Coolant must stay out of the connection room at the rear of a servo motor. Please design the seal between the motor and its cast cover.

Both outlines are 140 mm square with 22 mm corners. Four M5 screws stand 56 mm from the middle in each direction. Seen from the middle, the room's opening runs from −64 to +50 mm one way and ±49 mm the other. The cover's rim is about 5 mm wide, with a 22 mm boss round each screw. The closed joint should be 0.8 mm high. Oil mist and 40 °C air surround the motor, and fitters will open it for service. We use 600 a year.

Oil mist points to NBR. With 600 a year, cutting from sheet by laser needs no die.

A 1 mm sheet closed to 0.8 mm is squeezed by a fifth, enough to take up small unevenness in the cast rim.

The window is 128 × 98 mm. That leaves a 6 mm band on two sides, as wide as the motor's face at its narrowest, and 21 mm on the other two, where the screws pass. Each 5.5 mm hole keeps about 4 mm of rubber towards the window.

The room's opening is off centre, but the window isn't. The gasket therefore fits when turned end for end or upside down, and a fitter only has to lay its long window along the room.

CAD program (CadQuery, mm):

```python
"""Large motor gasket."""

import cadquery as cq

CLEAR = {3: 3.4, 4: 4.5, 5: 5.5, 6: 6.6, 8: 9, 10: 11, 12: 13.5, 16: 17.5, 20: 22, 24: 26}
BOX = 140
GASKET_T = 1

lid_screws = [(x, y) for x in (-(BOX - 28) / 2, (BOX - 28) / 2) for y in (-(BOX - 28) / 2, (BOX - 28) / 2)]

opening = (
    cq.Workplane("XY")
    .rect(BOX - 12, BOX - 42)
    .extrude(GASKET_T)
    .edges("|Z")
    .fillet(6)
)

gasket = (
    cq.Workplane("XY")
    .rect(BOX, BOX)
    .extrude(GASKET_T)
    .edges("|Z")
    .fillet(22)
    .cut(opening)
    .cut(cq.Workplane("XY").pushPoints(lid_screws).circle(CLEAR[5] / 2).extrude(GASKET_T))
)

result = gasket
```
